A swinging scraper blade hangs on a tube across our robot. Design the pivot pin for the tube's right end; it also carries the spring lever outside the frame.

From the pin's inner end, outward: the tube's 20 mm reamed bore ends at 49 mm; a plain bush with a 20.12 mm bore reaches from 63 to 79.4 mm; the lever, 6.35 mm thick, starts at 79.9 mm. The lever's hole is 20.2 mm round with two flats 14.15 mm apart, parallel to its length. An M8 x 16 screw with a large washer holds it on.

An M6 screw comes through the tube's wall 25 mm from the inner end. Seen from outside, it enters 169° anticlockwise from the lever's direction.

The pin swings about 20° and carries 16 N m from the spring. A stone caught at the blade can load it with 1.1 kN. It must go in from outside. Slurry gets everywhere. We build 300 robots a year, with one each.

Entry from outside means no collar, so the pin is one diameter, 19.96 mm, turned from stainless steel 304. That fits the reamed tube closely and runs in the bush with 0.16 mm play.

The M6 cross hole, 25 mm from the inner end, is tapped in the pin. Its screw keeps the pin from sliding or turning in the tube.

At the outer end two flats, 14 mm apart, drive the lever. They are milled at the angle to the cross hole that the lever and blade need, so nothing has to be set at assembly. The pin ends 0.5 mm below the lever's outer face. The washer therefore clamps the lever and not the pin. The M8 thread is 22 mm deep.

A caught stone bends the pin between tube and bush: 1.1 kN x 22 mm = 24 N m, or 31 MPa. A 1 mm chamfer leads the inner end in.

The model, in CadQuery:

```python
"""Right stripper pin."""

import math
import cadquery as cq

T_PLATE = 6.35
T_HEAVY = 7.94
SIDE_X = 370
SIDE_OUT = SIDE_X + T_HEAVY
STRIPPER_ANGLE = -11
STRIPPER_SCREW_X = 345
STRIPPER_PIN_X = 320
BOSS_L = 20
PIVOT_D, PIVOT_PLAY, PIVOT_FLATS = 20, 0.04, 14
BUSH_FLANGE_T = 1.5
END_PLAY = 0.5
STRIPPER_LEVER_X = SIDE_OUT + BOSS_L + BUSH_FLANGE_T + END_PLAY

TAP_D, TAP_CORE, TAP_DEPTH = 8, 6.8, 22

STRIPPER_PIN_SEAT = STRIPPER_LEVER_X - STRIPPER_PIN_X
STRIPPER_PIN_TURN = STRIPPER_ANGLE + 180  # from the lever to the cross screw
PIN_LENGTH = STRIPPER_PIN_SEAT + T_PLATE - END_PLAY

pin = (
    cq.Workplane("XY")
    .circle((PIVOT_D - PIVOT_PLAY) / 2)
    .extrude(PIN_LENGTH)
    .faces("<Z")
    .edges()
    .chamfer(1)
)

# two flats for the lever, which seats at that height
flat_depth = PIVOT_D - PIVOT_FLATS / 2
flat_y = (PIVOT_D + PIVOT_FLATS / 2) / 2
flats = (
    cq.Workplane("XY", origin=(0, 0, STRIPPER_PIN_SEAT))
    .pushPoints([(0, flat_y), (0, -flat_y)])
    .rect(PIVOT_D, flat_depth)
    .extrude(T_PLATE)
)
pin = pin.cut(flats)

# a blind thread in the end face, with the tap drill's run-out
pin = (
    pin.faces(">Z")
    .workplane(origin=(0, 0, 0))
    .hole(TAP_CORE, TAP_DEPTH + TAP_D / 2)
    .faces(">Z")
    .workplane(origin=(0, 0, 0))
    .hole(TAP_D, TAP_DEPTH)
)

# the hole for the cross screw
turn = math.radians(STRIPPER_PIN_TURN)
cross_hole = (
    cq.Workplane(
        cq.Plane(
            origin=(0, 0, STRIPPER_SCREW_X - STRIPPER_PIN_X),
            xDir=(0, 0, 1),
            normal=(math.cos(turn), math.sin(turn), 0),
        )
    )
    .circle(6 / 2)
    .extrude(20, both=True)
)

result = pin.cut(cross_hole)
```
